Two round plastic covers on a flying camera dolly each need two fixed points inside their wall, so forty of this bracket are needed a year. It stands on a flat deck, held by two M5 × 16 screws that come up through 2 to 3 mm of metal at 19 and 33 mm behind the cover's inner face; that face leans inward 4.5° as it rises, with a radius of 169 to 178 mm, and its M4 × 10 screw enters square to it, 12 mm up. In a jerk each bracket holds under 20 N, in damp air, and the M4 screw is undone often.

A thread that is used often should be in metal, so I mill a small solid block from 6061-T6. A bent sheet bracket would need a nut behind it.

The block is 40 mm long, 14 mm wide and 20 mm high. Its front face leans back 4.5°, so the cover is drawn flat against it. One lean serves both covers, and one piece does for all four places. The face is plain, not curved: across 14 mm the cover's curve leaves only about 0.15 mm behind its middle.

Two M5 threads run up through the full height and give the deck screws at least 13 mm of grip. The M4 thread goes 12 mm into the sloping face. It ends more than 3 mm short of the first M5 hole, so the screws cannot meet.

The part in CadQuery (millimetres):

```python
"""Cover lug."""

import math
import cadquery as cq

COVER_DRAFT = 4.5
LUG_L, LUG_W, LUG_H, LUG_SCREWS, LUG_FACE_SCREW = 40, 14, 20, (19, 33), 12

draft = math.radians(COVER_DRAFT)
face = cq.Plane(
    origin=(-LUG_FACE_SCREW * math.sin(draft), 0, LUG_FACE_SCREW * math.cos(draft)),
    xDir=(0, 1, 0),
    normal=(math.cos(draft), 0, math.sin(draft)),
)

lug = (
    cq.Workplane("XZ")
    .polyline([(-LUG_L, 0), (0, 0), (-LUG_H * math.tan(draft), LUG_H), (-LUG_L, LUG_H)])
    .close()
    .extrude(LUG_W / 2, both=True)
)
lug = lug.cut(
    cq.Workplane("XY").pushPoints([(-u, 0) for u in LUG_SCREWS]).circle(5 / 2).extrude(LUG_H)
)
lug = lug.cut(cq.Workplane(face).circle(4 / 2).extrude(-12))

result = lug
```
